- Where: in the top of an air gripper, over the gear that links its jaws. It is seen from outside.
- What it does: keeps dirt off the gear, holds down a spring washer on it, and steadies the free end of the gear's pin.
- Datum: the lower face of the circlip that holds the part; depths downward.
- Bore: 19 mm down to a ledge at 2.5, then 17 mm.
- Washer: 12.6 outside, 10 inside; its top must be held at 4.9, with 15 N.
- Pin: 6 mm, fixed in the body below; its tip is at 2.2.
- Two racks slide past on both sides of the gear, with their tops at 5.2.
- The gear can push the pin sideways with 178 N, low down near its fixed end.
- One per gripper, 2,000 a year.

One turned disc of C45 does all three jobs, the last of them only as a backstop. Its rim is 18.92 mm across and 2.5 mm thick, so it fills the space between ledge and circlip and shuts the bore with 0.04 mm all round.

From the rim a 13.5 mm hub reaches down to 4.9 mm, where its flat face presses the 12.6 mm washer to its working height. That stops 0.3 mm above the racks.

A blind hole of 6.05 mm, 3.2 mm deep, takes the last 2.7 mm of the pin and leaves 0.5 mm above the tip, so the pin can't lift the cover. Being blind, it also keeps the visible face closed.

With some 0.02 mm of play round the pin and 0.04 mm round the rim, the tip can move 0.06 mm before the cover holds it. The gear's 178 N, 4.5 mm above the pin's seat, bends the tip by only 0.002 mm. So the seat in the body carries that load alone, and the cover only catches a pin that has begun to lean.

Hub, rim and hole are turned in one chucking, because the hole must be true to the rim to go over the pin. The visible face follows in the second. Nickel plating keeps the steel from rusting.

The model, in FreeCAD:

```python
"""Pinion cover. The hub's face, which bears on the wave washer, lies at z = 0."""

import FreeCAD as App
import Part
from FreeCAD import Vector

EDGE = 0.3  # broken edges
TOP_BORE = 19
PINION_Z = 35.5
HUB_TOP = 10
WAVE_H = 0.8
CIRCLIP_Z = 51.2
LID_T, LID_PLAY, LID_HUB_D = 2.5, 0.08, 13.5
LID_HOLE, LID_HOLE_DEPTH = 6.05, 3.2  # takes the pin's top, with play
LID_Z = PINION_Z + HUB_TOP + WAVE_H
LID_H = CIRCLIP_Z - LID_Z


def rims(shape, d, z):
    """The round edges of diameter d, at height z."""
    return [
        e
        for e in shape.Edges
        if isinstance(e.Curve, Part.Circle)
        and abs(2 * e.Curve.Radius - d) < 1e-4
        and abs(e.Curve.Center.z - z) < 1e-4
    ]


lid = Part.makeCylinder(LID_HUB_D / 2, LID_H)
lid = lid.fuse(Part.makeCylinder((TOP_BORE - LID_PLAY) / 2, LID_T, Vector(0, 0, LID_H - LID_T)))
lid = lid.cut(Part.makeCylinder(LID_HOLE / 2, LID_HOLE_DEPTH)).removeSplitter()
lid = lid.makeChamfer(
    EDGE,
    rims(lid, LID_HUB_D, 0) + rims(lid, LID_HOLE, 0) + rims(lid, TOP_BORE - LID_PLAY, LID_H - LID_T),
)

result = lid
Part.show(result)
```
